The deck carries 2 kg of instruments and cover on a field rover, through 3 g bumps. Positions are (x, y) in mm, forward from the cover's rear joint and left from the middle.

Frame screws: (−52, ±40), (17, ±40), (195, ±46), (272, ±46); from below, (85, ±63).
Boards 8 mm above it, by centre and hole spacing: (−32, 0) 72×92, itself 100 wide; (231, 0) 49×58; (34, −46) and (162, −46) 33×53.
Screwed on from below: camera stand, x 70 and 124, y −42 and −16; trays, (35.5, 36), (186.5, 36), (45.5, 85), (163.5, 85); mast, (272, ±14).
Cover: 7 mm pegs at x 21 and 183, screws at 31.5 and 174.5, all y ±88.
Switch: snaps into 28.5×22 at (226, 69), panel up to 3 mm.
Cable grommets, 18 mm: (37, 6), (160, 6).
Dew. Five a year.

Nearly everything here is a hole in one plane, so the deck is a flat sheet of 2 mm aluminium 5052, cut by laser. The thickness also suits the snap-in switch.

It is 190 mm wide where the cover stands and narrows to 104 mm at the rear, just over the 100 mm board. Seven windows take out about 60 g and leave bands between the screws.

Two millimetres is too thin for a good thread. The boards therefore stand on sixteen clinched posts, and clinched M3 nuts take the two screws from below. Their holes are drilled after cutting.

The cover's pegs find the deck before its screws do. The rear peg holes are round, 7.6 mm. The front ones are slots 9.1 mm long, so a printed cover that is slightly long or short still drops in. Its screws need room both ways: a nylon print can stray by 0.3%, or 0.43 mm over the 143 mm from rear to front screw, 0.53 mm over the 176 mm across and 0.68 mm from corner to corner. The 3.4 mm holes of the other screws would allow only 0.4 mm between two screws, so these four are 3.8 mm, which allows 0.8 mm and still lies under the screws' 5.7 mm heads. They stay smaller than the cover's 4 mm threaded inserts, which the screws could otherwise pull out of the nylon and into the holes. Brushing breaks the outer edges by 0.3 mm, which spares the fingers.

CAD program (CadQuery, mm):

```python
"""Deck."""

import cadquery as cq

SHELL_LUGS = ((3, 36, 31.5, 21), (169, 193, 174.5, 183))
LUG_Y = 88
PEG_D = 7
PEG_PLAY = 0.6
PEG_SLOT = 1.5
M3_CLEAR = 3.4
SHELL_CLEAR = 3.8  # the cover's M3 screws: room for a print's stray, yet smaller than its 4 mm inserts
SHEET = 2
TUB_EAR_AT = (85, 63)
EDGE_BREAK = 0.3
DECK_HALF = ((-76, 52), (6, 52), (14, 95), (191, 95), (191, 85), (248, 85), (256, 52), (288, 52))
DECK_SCREWS = [(x, s * y) for x, y in ((-52, 40), (17, 40), (195, 46), (272, 46)) for s in (-1, 1)]
DECK_NUTS = [(TUB_EAR_AT[0], s * TUB_EAR_AT[1]) for s in (-1, 1)]
CLINCH_D = 4.2
DECK_WINDOWS = ((-32, 0, 56, 62), (111, 41, 116, 16), (231, 0, 34, 54), (98, -80, 80, 16), (108, 80, 96, 14),
                (222, -69, 36, 18), (97, -29, 36, 24))  # middle, length, width
SWITCH_AT = (226, 69)  # main switch, worked from below
GROMMETS, GROMMET_HOLE = ((37, 6), (160, 6)), 18
STAND_SCREWS = [(x, y) for x in (70, 124) for y in (-42, -16)]
MAST_AT = 272
MAST_SCREWS = 14
STANDOFF_D = 4.2
CONTROL_AT = (-32, 0)
CONTROL_HOLES = (72, 92)
COMPUTER_AT, COMPUTER_HOLES = (231, 0), (49, 58)  # Raspberry Pi hole pattern, M2.5
DRIVERS_AT = ((34, -46), (162, -46))
DRIVER_HOLES = (33, 53)
DRIVE_PACK, DRIVE_PACK_AT = (138, 25, 47), (111, 41)  # each battery's length, width and height, and the middle of its tray
FLASH_PACK, FLASH_PACK_AT = (105, 34, 33), (104.5, 76)
TRAY_WALL = 2
TRAY_EAR = 8
TRAY_EAR_Y = {DRIVE_PACK: -5, FLASH_PACK: 9}  # from each tray's middle; under the deck, their screws' heads lie inboard and outboard of a wall of the frame
SWITCH_CUT_L = 28.5  # cut-out length
SWITCH_CUT_W = 22  # cut-out width
SIDES = (-1, 1)  # right, left


def holes_of(size):
    return [(a * size[0] / 2, b * size[1] / 2) for a in SIDES for b in SIDES]


BOARDS = [(CONTROL_AT, CONTROL_HOLES), (COMPUTER_AT, COMPUTER_HOLES), *((at, DRIVER_HOLES) for at in DRIVERS_AT)]
TRAYS = ((DRIVE_PACK, DRIVE_PACK_AT), (FLASH_PACK, FLASH_PACK_AT))


def tray_screws(pack):
    return [(s * (pack[0] / 2 + TRAY_WALL + TRAY_EAR / 2 + 0.5), TRAY_EAR_Y[pack]) for s in SIDES]


UNDER_DECK_SCREWS = [*STAND_SCREWS, *((MAST_AT, s * MAST_SCREWS) for s in SIDES),
                     *((x + a, y + b) for pack, (x, y) in TRAYS for a, b in tray_screws(pack))]
SHELL_SCREWS, SHELL_PEGS = ([(lug_[k], s * LUG_Y) for lug_ in SHELL_LUGS for s in SIDES] for k in (2, 3))
DECK_CLEARANCE = [*DECK_SCREWS, *UNDER_DECK_SCREWS]
DECK_STANDOFFS = [(x + a, y + b) for (x, y), size in BOARDS for a, b in holes_of(size)]


def window(x, y, length, width, radius):
    return cq.Workplane("XY").box(length, width, 3 * SHEET).edges("|Z").fillet(radius).translate((x, y, 0))


deck = (
    cq.Workplane("XY")
    .polyline([*DECK_HALF, *((x, -y) for x, y in DECK_HALF[::-1])])
    .close()
    .extrude(SHEET)
    .edges("|Z")
    .fillet(4)
    .faces("|Z")
    .edges()
    .chamfer(EDGE_BREAK)
)

for x, y, length, width in DECK_WINDOWS:
    deck = deck.cut(window(x, y, length, width, 4))

for diameter, places in ((GROMMET_HOLE, GROMMETS), (M3_CLEAR, DECK_CLEARANCE), (STANDOFF_D, DECK_STANDOFFS), (CLINCH_D, DECK_NUTS),
                         (PEG_D + PEG_PLAY, SHELL_PEGS[:2]), (SHELL_CLEAR, SHELL_SCREWS)):
    deck = deck.cut(cq.Workplane("XY").pushPoints(places).circle(diameter / 2).extrude(SHEET))

deck = deck.cut(
    cq.Workplane("XY")
    .pushPoints(SHELL_PEGS[2:])
    .slot2D(PEG_D + PEG_PLAY + PEG_SLOT, PEG_D + PEG_PLAY)
    .extrude(SHEET)
)
deck = deck.cut(window(*SWITCH_AT, SWITCH_CUT_L + 0.2, SWITCH_CUT_W, 0.3))

result = deck
```
